Fixed end for a toothed drive belt on a router's plywood table; it is also the gantry's near end stop.

Measured from the belt's back, the table top and the face where the gantry stops:
- Belt: GT2, 10 mm wide, on edge, middle 49.5 mm above the table, 1.38 mm thick over its teeth. Its end can be folded back on itself, teeth meshed, to 2.0 mm.
- It pulls toward the gantry with up to 81 N and must come free with a screwdriver when the gantry is lifted off.
- The gantry's flat rear face comes against this piece, driven by the motor that pulls on this belt. From 36 to 53 mm above the table, that face reaches outward to 1 mm short of the belt's back.
- The table's edge is 19 mm outward of the belt's back.

1,000 a year, for a dusty shop at up to 30 °C.

A folded belt holds itself as long as its teeth can't part, which takes about 2.8 mm of room. I give the fold a slot 2.3 mm wide and 10 mm long, which then opens round an eye. A screw and washer through the eye shut the belt in, and one screw frees it.

The pull acts 49.5 mm up and tips the block over its front edge. Two wood screws 48 mm behind that edge hold 81 x 49.5 / 48 = 84 N between them. The body slopes from 22 mm deep at the top to 40 mm at the foot. When the gantry is driven against the face, the motor pulls on this same belt end just as hard, so the two forces nearly cancel in the block.

At 26 mm wide it stays 5 mm inside the table's edge. It is printed upright in PLA, so the slot opens upward and needs no support.

The part in CadQuery (millimetres):

```python
"""Right belt anchor. Locks the folded near end of a Y belt, and stops the gantry.

x runs outward, with the belt's back at x = 29; y runs toward the gantry, which stops at y = -95; the table's top is z = 0.
"""

import math
import cadquery as cq

SUNK_HEAD = {3: 6.72, 4: 8, 5: 11.2}  # ISO 10642 and wood screws, 90 degrees
PILOT = {2.9: 2.3, 3.5: 2.8}  # for thread-forming screws
DECK = 6
BELT_W = 10
BELT_BACK = 0.63
BELT_TOOTH = 0.75
FOLD = 2 * BELT_BACK + BELT_TOOTH  # a belt's end, folded back tooth into tooth: it can't part in a slot under 2.7
FOLD_L, FOLD_TAPER, FOLD_PLAY, EYE_SCREW = 10, 5, 0.15, 2.9
EYE_R = EYE_SCREW / 2 + BELT_BACK + BELT_TOOTH
LOCK_Z = (-13.5, BELT_W / 2 + 0.4)  # foot and top of what holds a fold, from the belt's middle
PULLEY_HUB = 6
PULLEY_FACE = 11
PULLEY_AT = 8  # hub from the motor's face
BELT_DROP = PULLEY_AT + PULLEY_HUB + 1 + PULLEY_FACE / 2  # middle of the belt from the motor's face
IDLER_D = 12
IDLER_OFFSET = 14
BELT_OFFSET = IDLER_OFFSET + IDLER_D / 2  # belt's back from the pulley's axis
HOUSING_Z = (64, 135)
MOTOR_X = 9
Y_MOTOR_Z = HOUSING_Z[0] + DECK
Y_BELT_X, Y_BELT_Z = MOTOR_X + BELT_OFFSET, Y_MOTOR_Z - BELT_DROP
REAR_FACE = -92
Y_BACK = -3
ANCHOR_X, ANCHOR_L, ANCHOR_BASE, ANCHOR_FOOT, FOOT_T = (17, 43), 22, 40, 16, 5


def polar(r, degrees, centre=(0, 0)):
    return centre[0] + r * math.cos(math.radians(degrees)), centre[1] + r * math.sin(math.radians(degrees))


def belt_slot(mouth, height, length=FOLD_L, play=FOLD_PLAY):
    """The slot that keeps a fold in mesh: doubled along x from the mouth, then opening into an eye."""
    half, r, eye = FOLD / 2 + play, EYE_R + play, (length + FOLD_TAPER, 0)
    flank = [(0, half), (length, half), polar(r, 115, eye)]
    return (
        cq.Workplane(mouth)
        .polyline([(x, -y) for x, y in flank] + flank[::-1])
        .close()
        .extrude(height)
        .moveTo(*eye)
        .circle(r)
        .extrude(height)
    )


ANCHOR_SCREWS = [(sum(ANCHOR_X) / 2 + k * 6.5, REAR_FACE + Y_BACK - ANCHOR_BASE - ANCHOR_FOOT / 2) for k in (-1, 1)]

face, top = REAR_FACE + Y_BACK, Y_BELT_Z + LOCK_Z[1]
heel, end = face - ANCHOR_BASE, face - ANCHOR_BASE - ANCHOR_FOOT
part = (
    cq.Workplane("YZ", origin=(ANCHOR_X[0], 0, 0))
    .polyline([(face, 0), (face, top), (face - ANCHOR_L, top), (heel, FOOT_T), (end, FOOT_T), (end, 0)])
    .close()
    .extrude(ANCHOR_X[1] - ANCHOR_X[0])
    .faces(">Z")
    .edges("|Y")
    .chamfer(2)
)

# the belt's slot, and the hole for the screw through its eye; the screw's washer shuts it in
lock_x, floor = Y_BELT_X + FOLD / 2, Y_BELT_Z - BELT_W / 2 - 0.2
mouth = cq.Plane(origin=(lock_x, face, floor), xDir=(0, -1, 0), normal=(0, 0, 1))
part = (
    part.cut(belt_slot(mouth, top - floor))
    .copyWorkplane(cq.Workplane("XY", origin=(0, 0, top)))
    .pushPoints([(lock_x, face - FOLD_L - FOLD_TAPER)])
    .hole(PILOT[EYE_SCREW], 20)
)

result = (
    part.copyWorkplane(cq.Workplane("XY", origin=(0, 0, FOOT_T)))
    .pushPoints(ANCHOR_SCREWS)
    .cskHole(4 + 0.5, SUNK_HEAD[4], 90)
)
```
